One arm carries both motors on a side of a quadcopter, and the same piece must serve the other side. From the frame's centre, nose toward −y, the motor axes are at (90.5, −29.5) and (73, 102); each lifts 15 N, has a 29 mm bell and bolts on from below by circles of 12 mm (M2) or 16 mm (M3). The arm is clamped between plates 4 mm apart by a 9.9 mm sleeve at (24, 0), with an optional M3 screw at (14.5, 0). It meets its twin at x 0, where a key 9.9 mm long in x and 10.55 mm wide, centred on the datum, links the two. Board screws pass on centred squares of 20 (M3) and 25.5 mm (M2), and a central slot of 18 × 4.4 mm stays open. Leads chafe on the arm, so it must insulate; in crashes it must strike before the bell. At each motor a printed guard slides on from the arm's outer end, and its barb, 2.4 mm wide and centred 14.1 mm out from the motor axis, snaps into the arm from below. 1,000 a year.

A flat V of solid 4 mm glass-cloth phenolic laminate fills the gap between the plates, insulates the leads and fits the other side when turned over. It is milled from sheet.

Both legs are 7.6 mm wide at the motor and widen inward. The rear one is worst near its root: 15 N × 84 mm on 10.8 × 4 mm gives 44 MPa. The front one reaches 31 MPa. Large radii join the legs to the root.

The inner root is 16.6 mm wide, because the M3 screws of the 20 mm square leave 17 mm between them. Its end has a notch 5 mm deep and 10.6 mm wide for half the key, and the faces beside it butt against the twin, so the arm cannot swivel on its one sleeve.

Each motor pad has four pear-shaped slots that take either bolt circle. A pointed tip beyond it ends 20.7 mm from the axis, 6 mm outside the bell, and has a triangular window for the guard's barb.

The model, in CadQuery:

```python
"""Arm. The V as it lies on the left."""

from math import cos, radians, sin, tan
import cadquery as cq

ARM_T = 4
M2_CLEAR = 2.2
M3_CLEAR = 3.2
MOTOR_CIRCLES = (12, 16)  # motor bolt circles for M2 and M3
FRONT_MOTOR = (90.5, -29.5, -23)
REAR_MOTOR = (73, 102, 64)
SHAFT_HOLE_D = 6.5
LOBE_R = 3.3
LOBE_AT = MOTOR_CIRCLES[1] / 2 * cos(radians(45))
WAIST_R = 10
LEG_W, STUB_L = 7.6, 16
NECK_R = 4
TIP_L, TIP_ANGLE, TIP_R = 22.6, 23, 1.2
TIP_WINDOW = [(8, -3.2, 2), (18.8, 0, 1.2), (8, 3.2, 2)]
BOLT_X = 24
LOCK_X = 14.5  # spare M3 hole; it goes on through both plates
SLOT_L, SLOT_W = 18, 4.4
ROOT_W, ROOT_STEP_X, ROOT_STEP_Y = 16.6, 11.7, 11.2  # notched round the 20 and 25.5 stack screws, the root is their spacer
ROOT_NOTCH = [(ROOT_STEP_X, ROOT_W / 2, 1.6), (ROOT_STEP_X, ROOT_STEP_Y, 1.2)]
KEY_L = 10
KEY_W = 10.6
NOTCH_R = 1.2
NOTCH_LEAD = 0.5
ARM_FRONT_EDGE = [*[(x, -y, r) for x, y, r in ROOT_NOTCH], (37.7, -ROOT_STEP_Y, 60)]
ARM_CROTCH = (31.3, 1.7, 17)
ARM_REAR_EDGE = [(32, 28.3, 100), (18.8, ROOT_STEP_Y, 3), *ROOT_NOTCH[::-1]]
NUT_HOLE_D = 10


def outline(corners):
    """A closed wire through corners (x, y, radius), each rounded by its radius."""
    points = [cq.Vector(x, y) for x, y, _ in corners]
    wire = cq.Workplane("XY")
    for i, (here, (_, _, r)) in enumerate(zip(points, corners)):
        before, after = points[i - 1], points[(i + 1) % len(points)]
        a, b = (before - here).normalized(), (after - here).normalized()
        half = a.getAngle(b) / 2
        start, end = here + a * (r / tan(half)), here + b * (r / tan(half))
        wire = wire.lineTo(start.x, start.y) if i else wire.moveTo(start.x, start.y)
        if r:
            wire = wire.threePointArc(here + (a + b).normalized() * (r / sin(half) - r), end)
    return wire.close()


def on_pad(motor, along, across):
    """A point given in a motor pad's axes, in the frame's."""
    x, y, heading = motor
    c, s = cos(radians(heading)), sin(radians(heading))
    return x + along * c - across * s, y + along * s + across * c


def motor_slot(narrow=M2_CLEAR, wide=M3_CLEAR):
    """Pear-shaped slot from the M2 bolt circle out to the M3 one."""
    inner, outer = (d / 2 for d in MOTOR_CIRCLES)
    lean = (wide - narrow) / 2 / (outer - inner)
    (ax, ay), (bx, by) = (
        (at - d / 2 * lean, d / 2 * (1 - lean**2) ** 0.5) for at, d in ((inner, narrow), (outer, wide))
    )
    return (
        cq.Workplane("XY")
        .moveTo(ax, ay)
        .lineTo(bx, by)
        .threePointArc((outer + wide / 2, 0), (bx, -by))
        .lineTo(ax, -ay)
        .threePointArc((inner - narrow / 2, 0), (ax, ay))
        .close()
        .extrude(ARM_T)
    )


def motor_pad():
    """Four lobes round the rotor axis, a pointed tip, and the stub of the leg."""
    waist = LOBE_AT + ((LOBE_R + WAIST_R) ** 2 - LOBE_AT**2) ** 0.5
    flank = LOBE_AT + (waist - LOBE_AT) * LOBE_R / (LOBE_R + WAIST_R)
    flank_x = LOBE_AT * WAIST_R / (LOBE_R + WAIST_R)
    tip_half = (TIP_L - LOBE_AT) * tan(radians(TIP_ANGLE))
    lobe_out, lobe_in = LOBE_AT + LOBE_R, LOBE_AT - LOBE_R
    tip = outline([(LOBE_AT, -tip_half, 0), (TIP_L, 0, TIP_R), (LOBE_AT, tip_half, 0)]).extrude(ARM_T)
    leg = cq.Workplane("XY").box(STUB_L, LEG_W, ARM_T, centered=(False, True, False)).translate((-STUB_L, 0, 0))
    pad = (
        cq.Workplane("XY")
        .moveTo(-flank_x, flank)
        .threePointArc((0, waist - WAIST_R), (flank_x, flank))
        .threePointArc((lobe_out, LOBE_AT), (LOBE_AT, lobe_in))
        .lineTo(LOBE_AT, -lobe_in)
        .threePointArc((lobe_out, -LOBE_AT), (flank_x, -flank))
        .threePointArc((0, WAIST_R - waist), (-flank_x, -flank))
        .threePointArc((-lobe_out, -LOBE_AT), (-LOBE_AT, -lobe_in))
        .lineTo(-LOBE_AT, lobe_in)
        .threePointArc((-lobe_out, LOBE_AT), (-flank_x, flank))
        .close()
        .extrude(ARM_T)
        .union(tip)
        .union(leg)
    )
    # the sharp inside corners, where the lobes meet the leg and the tip
    pad = pad.edges("|Z").filter(lambda e: LOBE_AT + 1 < abs(e.Center().x) < lobe_out + 1).fillet(NECK_R)
    pad = pad.cut(cq.Workplane("XY").circle(SHAFT_HOLE_D / 2).extrude(ARM_T))
    pad = pad.cut(outline(TIP_WINDOW).extrude(ARM_T))
    for angle in (45, 135, 225, 315):
        pad = pad.cut(motor_slot().rotate((0, 0, 0), (0, 0, 1), angle))
    return pad


stub = [[(*on_pad(motor, -STUB_L, side * LEG_W / 2), 0) for side in (-1, 1)] for motor in (FRONT_MOTOR, REAR_MOTOR)]
root = [(0, ROOT_W / 2, NOTCH_LEAD), (0, KEY_W / 2, NOTCH_LEAD), (KEY_L / 2, KEY_W / 2, NOTCH_R)]
arm = outline(
    [*ARM_FRONT_EDGE, *stub[0], ARM_CROTCH, *stub[1], *ARM_REAR_EDGE, *root, *[(x, -y, r) for x, y, r in root[::-1]]]
).extrude(ARM_T)
for x, y, heading in (FRONT_MOTOR, REAR_MOTOR):
    arm = arm.union(motor_pad().rotate((0, 0, 0), (0, 0, 1), heading).translate((x, y, 0)))
arm = arm.cut(cq.Workplane("XY").slot2D(SLOT_L, SLOT_W).extrude(ARM_T))
arm = arm.cut(cq.Workplane("XY").moveTo(BOLT_X, 0).circle(NUT_HOLE_D / 2).extrude(ARM_T))
arm = arm.cut(cq.Workplane("XY").moveTo(LOCK_X, 0).circle(M3_CLEAR / 2).extrude(ARM_T))

result = arm
```
